A 10 kV coil is wound on an upright, oblong mould and then cast in epoxy under vacuum. A layer is needed between mould and copper, which becomes the coil's inner wall. Heights are from the mould's floor.

- Mould: 360 x 580 mm, corners R90. The casting will be 800 mm high.
- The winding's inner face: 376 x 596 mm, corners R98, from 40 to 740 mm up.
- Six toothed combs space the winding, each 8 mm wide and standing from 28 to 752 mm. Their backs reach 2.5 mm inside the winding's inner face. Two stand at the rear, 80 mm either side of the middle; two on each long side, 180 mm either side of it.
- Carry about 140 kg of copper until the resin has set.
- Let resin through to the mould, with no air trapped: discharge must stay below 10 pC.
- Help the finished wall to resist cracking at up to 140 °C.
- 900 a year.

This layer has to be firm while dry and then vanish into the resin. Open glass mesh does that: wound tight, it carries the copper, and its openings let the resin soak through to the mould. Afterwards the glass reinforces the wall against cracks as the copper warms and grows. It is wound straight onto the mould, so it takes the oblong shape without tooling of its own.

It builds up to 8 mm, which fills the room between mould and winding, so no layer of plain resin is left there.

It starts on the mould's floor, which supports it, and ends at 765. That is 25 above the winding and 13 above the combs, and the last 35 of the casting is left to resin.

In the last layers six slots are cut, 8 wide, 724 long and 2.5 deep, for the combs' backs. They keep the combs upright and in place while the coil is wound, and 5.5 of mesh remains behind each.

The part in CadQuery (millimetres):

```python
"""Inner mesh. Stands on the mould's floor; the resin soaks through it to the bore."""

import cadquery as cq

MID = 390  # the windings' middle, above the coil's underside
HV_OUTSIDE = (220, 330, 130)
HV_WALL = 40
HV_COVER = 10
HV_BUILD = 22
MESH_H = 750
COMB_T, COMB_BACK, COMB_END = 8, 2.5, 12  # the coils are wound between the teeth; the backs are let into the inner mesh
COMB_X, COMB_Y = 80, 180  # two at the rear, and two along each side
MIDDLE_GAP = 24
TAP_COIL_H = 23
TAP_COIL_GAP = 6
SECTION_H = 130
SECTION_GAP = 20
TAP_COIL_FROM = [MIDDLE_GAP / 2 + k * (TAP_COIL_H + TAP_COIL_GAP) for k in (0, 1)]
SECTION_FROM = [TAP_COIL_FROM[-1] + TAP_COIL_H + TAP_COIL_GAP + k * (SECTION_H + SECTION_GAP) for k in (0, 1)]
WINDING_Y, WINDING_END = HV_OUTSIDE[1] - HV_COVER, SECTION_FROM[-1] + SECTION_H


def block(outline, offset, height):
    """A solid block on an offset of a coil's plan outline."""
    w, d, r = outline
    return (
        cq.Workplane("XY")
        .box(2 * (w + offset), 2 * (d + offset), height, centered=(True, True, False))
        .edges("|Z")
        .fillet(r + offset)
    )


def shell(outline, inner, outer, height):
    """The band between two offsets of a coil's plan outline."""
    return block(outline, outer, height).cut(block(outline, inner, height))


mesh = shell(HV_OUTSIDE, -HV_WALL, -HV_COVER - HV_BUILD, MID + MESH_H / 2)

# grooves for the combs' backs, centred on the mesh's outer faces
comb_length = 2 * (WINDING_END + COMB_END)
side_grooves = (
    cq.Workplane("XY", origin=(0, 0, MID))
    .rarray(2 * (HV_OUTSIDE[0] - HV_COVER - HV_BUILD), 2 * COMB_Y, 2, 2)
    .box(2 * COMB_BACK, COMB_T, comb_length)
)
rear_grooves = (
    cq.Workplane("XY", origin=(0, WINDING_Y - HV_BUILD, MID))
    .pushPoints([(-COMB_X, 0), (COMB_X, 0)])
    .box(COMB_T, 2 * COMB_BACK, comb_length)
)

result = mesh.cut(side_grooves).cut(rear_grooves)
```
